This wheel drives a rubber track 110 mm wide by the lugs on its inner face. The lugs are 12 mm high, 18 mm long at the root and 9 at the tip, up to 36 mm wide, and 30.2 mm apart along a cord line 6.5 mm outside the band's inner face. Two rims of 160 mm diameter carry the band, one on each side of the wheel, each held by six M6 screws on a 108 mm circle. The shaft is 30 mm with an 8 × 7 × 25 key; a 38 mm sleeve on it ends 15 mm from the track's middle plane, and an end washer clamps from the other side. Torque peaks at 200 N m with as few as three lugs engaged, in mud and grit. Eighty are needed a year.

Eighteen lug pitches of 30.2 mm make a cord circle of 173 mm, which puts the band's inner face at 160 mm. So the wheel has 18 pockets and the rims' diameter.

Each pocket is 20.6 mm wide at the mouth and 13.5 mm deep. That gives an 18 mm lug 2.6 mm of play and leaves 1.5 mm under its tip for dirt. The flanks are straight, 15 degrees off the pocket's centre line, and the mouths are rounded by 2 mm to spare the rubber. A thickness of 38 mm clears the 36 mm lugs between the rims.

The key settles the material. At 200 N m it presses on about 3 × 17 mm of hub with some 240 MPa. That is near the yield of 6061 and about half that of 7075-T6.

The wheel is milled from plate, bored and broached. A recess 56 mm wide and 4 mm deep brings the hub's face to the sleeve. The six M6 threads go right through, so they serve both rims.

CAD program (FreeCAD, mm):

```python
"""Sprocket. z = 0 is the face under the end washer, the track's middle plane is at z = 19, and the sleeve's recess is in the top face."""

import math
import FreeCAD as App
import Part
from FreeCAD import Vector

UP = Vector(0, 0, 1)


def polar(r, angle):
    return r * math.cos(math.radians(angle)), r * math.sin(math.radians(angle))


def ring(diameter, count, start=0):
    return [polar(diameter / 2, start + 360 * k / count) for k in range(count)]


SPROCKET_D = 160
SPROCKET_T = 38
POCKETS, POCKET_MOUTH, POCKET_DEEP, POCKET_FLANK = 18, 20.6, 13.5, 15  # three or more hold a lug at any time
SPROCKET_SEAT = 15  # the hub's inner face, from the track's middle
RIM_HOLES = ring(108, 6)


def pad(corners, height):
    points = [Vector(x, y, 0) for x, y in corners]
    return Part.Face(Part.makePolygon(points + points[:1])).extrude(UP * height)


def upright(shape):
    """The edges that cross the sprocket's mid-height."""
    return [e for e in shape.Edges if abs(e.CenterOfMass.z - SPROCKET_T / 2) < 0.1]


def bore(points, top, d, depth):
    """Cutters for holes down from the height top."""
    return [Part.makeCylinder(d / 2, depth, Vector(x, y, top - depth)) for x, y in points]


def keyway(d, width, to, z0, z1):
    """A hub's bore with its keyway on +x, to DIN 6885."""
    slot = Part.makeBox(to, width, z1 - z0, Vector(0, -width / 2, z0))
    return bore([(0, 0)], z1, d, z1 - z0) + [slot]


rim, half = SPROCKET_D / 2, lambda x: POCKET_MOUTH / 2 + x * math.tan(math.radians(POCKET_FLANK))
pocket = pad([(-POCKET_DEEP, -half(-POCKET_DEEP)), (2, -half(2)), (2, half(2)), (-POCKET_DEEP, half(-POCKET_DEEP))], SPROCKET_T)
pocket = pocket.makeFillet(5.5, [e for e in upright(pocket) if e.CenterOfMass.x < 0])
pocket.translate(Vector(rim, 0, 0))

sprocket = Part.makeCylinder(rim, SPROCKET_T)
sprocket = sprocket.cut([pocket.rotated(Vector(0, 0, 0), UP, 360 * k / POCKETS) for k in range(POCKETS)])
tips = [e for e in upright(sprocket) if math.hypot(e.CenterOfMass.x, e.CenterOfMass.y) > rim - 0.1]
sprocket = sprocket.makeFillet(2, tips)

for cutter in (
    bore([(0, 0)], SPROCKET_T, 56, SPROCKET_T / 2 - SPROCKET_SEAT)  # for the shaft's sleeve
    + keyway(30, 8, 18.3, 0, SPROCKET_T)
    + bore(RIM_HOLES, SPROCKET_T, 6, SPROCKET_T)
):
    sprocket = sprocket.cut(cutter)

result = sprocket.removeSplitter()
Part.show(result)
```
